- One of two sleeves that let a truck's sprung drive unit slide up and down on fixed posts.
- Datum: the seat on which the post stands, 174 above the floor.
- The post is 35 mm in diameter and 311 high. Two plain bushes run on it, 39 outside and 30 long.
- The sleeve is fixed in a 20 mm drive plate that lies from 171 to 191.
- A coil spring with a 52 mm bore stands on the plate, round the sleeve. The spigot of the spring's cap ends at 305.
- The sleeve's ends stop the travel: 6 mm down on the post's seat, 10 mm up on the spigot.
- Braking puts up to 3.3 kN sideways on the tyre at floor level, shared by both sleeves. The unit must not jam.
- 600 a year.

Jamming is the risk here: the tyre's force acts far below the bushes, so they must sit as far apart as the travel allows. The stops set the ends at 6 and 295, which gives a sleeve 289 mm long. With a bush 1 mm inside each end, their middles are 257 mm apart. The reactions then add up to about 2.5 times the tyre's force. The lower bush carries 1.76 x 3.3 / 2 = 2.9 kN, or 2.8 MPa on its 35 x 30 mm.

The sleeve is sawn from S355 pipe, 48.3 x 6.3, which passes inside the 52 mm spring and welds readily into the plate. Pipe with a 5 mm wall would leave only 0.35 mm a side for boring the seats, and nothing where the wall is 10% thin, as pipe may be: its bore is then 39.3 mm.

Welding pulls a tube out of line, so it is bored afterwards: 38.3 mm right through, and then the two 39 mm seats, each 31 deep, parallel with those of the other sleeve. They leave a 4.65 mm wall. A 0.5 mm chamfer leads each bush in.

The model, in CadQuery:

```python
"""Guide sleeve. Welded into the drive plate from below, and then bored for two bushes, which lie 257 apart and react 2.5 times the tyre's force.

z = 0 is the sleeve's lower end, 6 above the post's seat; the heights among the constants are from the floor."""

import cadquery as cq

CASTOR_HEIGHT = 160
SHELF_T = 15
SPOT_FACE = (50, 1)
DRIVE_PLATE_Z = 345
DRIVE_PLATE_T = 20
DRIVE_TOP = DRIVE_PLATE_Z + DRIVE_PLATE_T
SLEEVE_D = 48.3
SLEEVE_WALL = 5
DROOP = 6
BUMP = 10
CAP_SPIGOT = 6
BUSH_D, BUSH_LENGTH = 39, 30
DRIVE_SPRING = dict(wire=10, outer=72, active_coils=7, free_length=159, fitted_length=120)  # 2,350 N each: 5.5 kN on the braked wheel
POST_Z = CASTOR_HEIGHT + SHELF_T - SPOT_FACE[1]
POST_TOP = DRIVE_TOP + DRIVE_SPRING["fitted_length"]
SLEEVE_Z = POST_Z + DROOP
SLEEVE_LENGTH = POST_TOP - CAP_SPIGOT - BUMP - SLEEVE_Z

sleeve = (
    cq.Workplane("XY")
    .circle(SLEEVE_D / 2)
    .circle(SLEEVE_D / 2 - SLEEVE_WALL)
    .extrude(SLEEVE_LENGTH)
)
for end in ("<Z", ">Z"):
    sleeve = sleeve.faces(end).workplane().hole(BUSH_D, BUSH_LENGTH + 1)
sleeve = sleeve.faces("<Z or >Z").edges(cq.selectors.RadiusNthSelector(0)).chamfer(0.5)

result = sleeve
```
